- What it does: gives a small indoor car its grip, on driven and steered wheels alike.
- Axle height: 13.5 mm above the floor.
- Rim, with depths from its outer face: 8.8 mm wide. Lips of 21.4 mm diameter run from 0 to 1.0 and from 8.0 to 8.8. The seat between them is 20.8 mm to depth 3.4, then tapers to 20.5 mm.
- Five ribs on the seat, 1.2 mm wide, stand up to 21.3 mm diameter from depth 1.0 to 7.0.
- Loads on one tyre: 5 N of weight, 2.2 N of drive, and about 2 N sideways in bends.
- Floors: smooth or matt, dry, 10 to 35 °C.
- It must be replaceable by hand.
- Yearly need: 40.

The axle height sets the diameter at 27 mm. I make the tyre solid, about 3.3 mm thick over the seat, and 9 mm wide, so it just covers the rim.

Natural rubber grips well and stretches over the lips by hand. Compression moulding needs only a simple mould, parted at the middle of the tread, and that is bearable at 40 a year.

Inside, the seat and both lip recesses are 0.44 mm under the rim's diameters, a stretch of about 2%. The raised band between two recesses drops between the lips and keeps the tyre on in a bend. Five grooves take the rim's ribs, so drive doesn't depend on the stretch. They run out through the inner face.

The tread has two grooves round it and two rows of slanted sipes, all 0.3 mm deep, with 48 notches at each edge. These are shallow against the rubber's thickness, so the tread stays firm. The shoulders are rounded by 1.5 mm.

CAD program (build123d, mm):

```python
"""Tyre. Origin in its middle, z outward: the rim's outer face lies at z = 4.5."""

from build123d import *

TYRE_D, TYRE_W, TYRE_SHOULDER = 27, 9, 1.5
TREAD_DEEP, TREAD_GROOVE, TREAD_NOTCHES, TREAD_SIPES, SIPE_ANGLE = 0.3, 0.5, 48, 24, 50
RIM_D = 21.4
RIM_LIP = 1
RIM_SEAT_D = 20.8
RIM_W = 8.8
INNER_LIP = 0.8  # with the outer lip, it keeps the tyre on its seat in a bend
TYRE_STRETCH, SEAT_LAND, SEAT_TAPER = 0.44, 2.4, 0.15
SEAT_KEY_W = 1.2
SPOKES = 5


def seat_keys(start, length):
    """Bars that cut the grooves for the rim's ribs, from the back of its outer lip at z = start."""
    with BuildPart() as keys:
        with BuildSketch(Plane.XY.offset(start)), PolarLocations(RIM_D / 2 - 0.05, SPOKES):
            Rectangle(1, SEAT_KEY_W, align=(Align.MAX, Align.CENTER))
        extrude(amount=length)
    return keys.part


r, half, bore = TYRE_D / 2, TYRE_W / 2, (RIM_SEAT_D - TYRE_STRETCH) / 2
lip, inner = (RIM_D - TYRE_STRETCH) / 2, half - RIM_W + INNER_LIP
with BuildPart() as tyre:
    with BuildSketch(Plane.XZ) as section:
        Polygon((r, -half), (r, half), (lip, half), (lip, half - RIM_LIP), (bore, half - RIM_LIP), (bore, half - RIM_LIP - SEAT_LAND),
                (bore - SEAT_TAPER, inner), (lip, inner), (lip, -half), align=None)
        fillet(section.vertices().group_by(Axis.X)[-1], TYRE_SHOULDER)
        with Locations((r, -half / 2), (r, half / 2)):
            Rectangle(2 * TREAD_DEEP, TREAD_GROOVE, mode=Mode.SUBTRACT)
    revolve(axis=Axis.Z)
    add(seat_keys(half - RIM_LIP, RIM_LIP - TYRE_W), mode=Mode.SUBTRACT)
    with PolarLocations(r, TREAD_NOTCHES), Locations((0, 0, 0.7 - half), (0, 0, half - 0.7)):
        Box(4 * TREAD_DEEP, TREAD_GROOVE, 2.2, mode=Mode.SUBTRACT)
    sipes = [Rot(0, 0, (k + side / 4) * 360 / TREAD_SIPES) * Pos(r, 0, side * half / 4.5) * Rot(side * SIPE_ANGLE, 0, 0) for k in range(TREAD_SIPES) for side in (-1, 1)]
    with Locations(*sipes):
        Box(2 * TREAD_DEEP, TREAD_GROOVE, 2.4, mode=Mode.SUBTRACT)

result = tyre.part
```
